Two aluminium rims at the tool end of a robot arm face each other across a 1.0 mm gap and must be sealed against dust and splashes to IP54. A six-axis force sensor inside is the only thing meant to carry load between them, so the seal has to be very soft. Between the rims there is room from 68.5 to 75.2 mm in diameter. The rims move only as far as the sensor gives, and 4,000 seals a year are needed.

Anything stiff in this gap would carry part of the load past the sensor and falsify its reading. A rubber O-ring is therefore out, and I use closed-cell foam.

The ring is 1.5 mm thick and is squeezed to 1.0 mm. A third of its thickness is enough to follow small errors in both faces while the push stays low. It is 69 mm inside and 75 mm outside, so a 3 mm band seals and the ring drops into its room without being stretched or folded.

It is a flat ring with square edges, so a steel-rule die cuts it from sheet in one stroke.

CAD program (build123d, mm):

```python
"""Tool gasket. Shuts the force sensor's room; it is so soft that the sensor hardly feels it."""

import math
from collections import namedtuple
from build123d import *

TOOL_GASKET = (69, 75, 1.5)
Arc = namedtuple("Arc", "r z radius")


def corners(section):
    """A half section's points, with each (radius, height, chamfer) opened into two."""
    out = []
    for before, here, after in zip(section[-1:] + section[:-1], section, section[1:] + section[:1]):
        if len(here) == 2 or isinstance(here, Arc):
            out.append(here)
            continue
        for other in (before, after):
            share = here[2] / math.dist(here[:2], other[:2])
            out.append((here[0] + (other[0] - here[0]) * share, here[1] + (other[1] - here[1]) * share))
    return out


def turned(section, mode=Mode.ADD, at=Location()):
    """Revolves a half section about the z axis of at."""
    points, frame = corners(section), Plane(at)
    with BuildSketch(Plane(frame.origin, x_dir=frame.x_dir, z_dir=-frame.y_dir)) as half:
        with BuildLine():
            for a, b in zip(points[-1:] + points[:-1], points):
                if isinstance(b, Arc):
                    RadiusArc(a[:2], b[:2], b.radius)
                else:
                    Line(a[:2], b)
        make_face()
    revolve(half.sketch, Axis(frame.origin, frame.z_dir), mode=mode)


def annulus(bore, outside, low, high, chamfer=0):
    points = [(bore / 2, low), (outside / 2, low), (outside / 2, high), (bore / 2, high)]
    return [(*p, chamfer) for p in points] if chamfer else points


with BuildPart() as gasket:
    turned(annulus(*TOOL_GASKET[:2], 0, TOOL_GASKET[2]))

result = gasket.part
```
